The nose of a toy camera drone is a flat black face with a plain 4.8 mm hole for the lens, and it needs a bright surround that makes the small camera look like one. From the hole's centre the face is flat for at least 6 mm in every direction. The surround mustn't intrude on the hole, it sees fingers and knocks but no load, and 200,000 a year are applied by hand as one of the last steps.

A moulded bezel would need its own tool and a way to hold it, for a part that carries nothing. A ring of self-adhesive silver PET, 0.1 mm thick, gives the same look and is hard to catch with a fingernail.

The hole is 6 mm, 0.6 mm larger all round than the one in the nose. The outside is 10.8 mm, which leaves 0.6 mm of flat face for placing errors before the ring would ride over an edge. That makes a band 2.4 mm wide, broad enough to stick well. Hole and outline are cut in the same stroke, so they stay concentric.

With a hole of 4.8 mm, the same as the nose's, a ring placed 0.6 mm off centre would cover the opening's edge by 0.6 mm. At 4.8 + 2 x 0.6 = 6 mm it just keeps off the opening at that error, and the assembler centres it by eye on an even black margin.

The model, in build123d:

```python
"""Lens ring."""

from build123d import *

LENS_HOLE, PLACING = 4.8, 0.6  # the hole in the nose, and how far off centre the ring may be placed
LABEL_D, LABEL_T = 10.8, 0.1

with BuildPart() as ring:
    with BuildSketch():
        Circle(LABEL_D / 2)
        Circle(LENS_HOLE / 2 + PLACING, mode=Mode.SUBTRACT)
    extrude(amount=LABEL_T)

result = ring.part
```
